The drum of an autopilot servo slips when the pilot overpowers it. Your part is the friction plate behind the drum; it turns with the shaft, and the drum's pads rub on it.

Measure from the rubbing plane. Three acetal pads, 11 mm across, press on it at a radius of 20 mm. They push with 640 N as set and 1,080 N at most, at a friction of about 0.2. The shaft is 9.96 mm across here and may be cross-drilled. The thrust goes into a ball bearing whose face is 7.5 mm behind the rubbing plane. Only its inner ring, 10 to 13.8 mm, may be touched.

Rope guards leave 57 mm across for the plate. There must be no lost motion between plate and shaft, since the autopilot would hunt. Cabin air can be damp. Quantity: 500 a year.

The plate must pass 640 × 0.2 × 0.020 = 2.6 N m and stay smooth. C45 is turned, ground flat on the rubbing face and plated with hard nickel against rust and wear.

The pads reach out to 25.5 mm, so the flange is 54 mm across, and 3 mm thick. Behind it a 22 mm hub leads to a nose 13.5 mm across and 0.8 long, which meets only the bearing's inner ring. Overall length is the given 7.5 mm. Even at 1,080 N the nose sees about 25 MPa on its 43 mm².

A slot 3 mm wide across the hub grips a 3 mm roll pin through the shaft, without play. At a mean radius of 7.5 mm each side of the pin carries 170 N. The slot is 4.2 mm deep: it leaves the flange whole, and its floor clears the pin by 0.3 mm, so the thrust goes to the bearing and not to the pin.

CAD program (FreeCAD, mm):

```python
"""Inner clutch plate."""

import FreeCAD as App
import Part
from FreeCAD import Vector

LEAD_IN = 0.4  # chamfer of the flange's and hub's edges, and of the bore's end at the bearing
BEARING_BORE = 10
BEARING_W = 6
BEARING_FLANGE_T = 1.5
CAPSTAN_W = 18.5
CAPSTAN_X = -31
DISC_PROUD = 0.5
INNER_PLATE_D, CLUTCH_PLATE_T, INNER_HUB_D = 54, 3, 22
NOSE_D, NOSE_L = 13.5, 0.8  # of that hub: it bears on the bearing's inner ring only
INNER_SLOT_DEPTH = 4.2
ROLL_PIN_D = 3
BEARING_FACE_X = BEARING_FLANGE_T - BEARING_W
INNER_PLATE_X = CAPSTAN_X + CAPSTAN_W + DISC_PROUD
INNER_PLATE_L = BEARING_FACE_X - INNER_PLATE_X


def half_section(corners):
    """The half section of a turned piece, through (diameter, z, chamfer) corners; the chamfer may be left off."""
    points = [Vector(corner[0] / 2, 0, corner[1]) for corner in corners]
    outline = []
    for i, (d, z, *edge) in enumerate(corners):
        point = points[i]
        if edge:
            for neighbour in (points[i - 1], points[(i + 1) % len(points)]):
                outline.append(point + (neighbour - point).normalize() * edge[0])
        else:
            outline.append(point)
    return Part.Face(Part.makePolygon(outline + [outline[0]]))


def clutch_flange(d, hub):
    """The friction face lies on z = 0."""
    return [(d, 0, LEAD_IN), (d, CLUTCH_PLATE_T, LEAD_IN), (hub, CLUTCH_PLATE_T)]


def inner_plate_section():
    hub_end = INNER_PLATE_L - NOSE_L
    return [(BEARING_BORE, 0), *clutch_flange(INNER_PLATE_D, INNER_HUB_D), (INNER_HUB_D, hub_end, LEAD_IN), (NOSE_D, hub_end), (NOSE_D, INNER_PLATE_L), (BEARING_BORE, INNER_PLATE_L, LEAD_IN)]


plate = half_section(inner_plate_section()).revolve(Vector(0, 0, 0), Vector(0, 0, 1), 360)
slot = Part.makeBox(INNER_PLATE_D, ROLL_PIN_D, INNER_SLOT_DEPTH, Vector(-INNER_PLATE_D / 2, -ROLL_PIN_D / 2, INNER_PLATE_L - INNER_SLOT_DEPTH))

result = plate.cut(slot)
Part.show(result)
```
